- Sits on an actuator's rod behind the eye and pushes a sliding sleeve that works the end switch.
- Datum: the piston's front end face, which the collar rests on. That face is flat between 14.4 and 15.35 mm diameter.
- In front, the eye's 16 mm shoulder clamps it. The eye's M14 thread passes through.
- The sleeve's end is flat between 18.4 and 19.1 mm diameter and resists with up to 84 N.
- The actuator's front cap must slide off over the collar; its hole is 20 mm.
- At stall, up to 2,000 N of push may pass from eye to piston through it.
- Always outside, in dust and splashes.
- 1,500 a year.

The diameter is squeezed from two sides. It must overlap a sleeve face that starts at 18.4 and still pass a 20 mm hole. I take 19.5, with 0.3 chamfers. The flat then reaches 18.9 and overlaps the sleeve by 0.25 mm all round. That is 14.6 mm2, so 84 N presses with under 6 MPa.

The clamped zone is harder worked. The bore is 14.1 for the eye's thread, opening to 14.7 at the chamfer, which leaves 15 mm2 on the piston's end. If the whole stall load passes there it is 2,000 / 15.3 = 131 MPa. That rules out plastic and soft aluminium.

Free-cutting steel takes it and comes off a bar lathe complete, at 2.5 mm thick. The piece lies outside the seals, so it is tumbled to break the edges and then chromed.

CAD program (FreeCAD, mm):

```python
"""Stop collar."""

import FreeCAD as App
import Part
from FreeCAD import Vector

PISTON_THREAD_D = 14  # M14 x 1
COLLAR_D, COLLAR_L = 19.5, 2.5

collar = Part.makeCylinder(COLLAR_D / 2, COLLAR_L)
collar = collar.cut(Part.makeCylinder((PISTON_THREAD_D + 0.1) / 2, COLLAR_L + 2, Vector(0, 0, -1)))
collar = collar.makeChamfer(0.3, [e for e in collar.Edges if isinstance(e.Curve, Part.Circle)])

result = collar
Part.show(result)
```
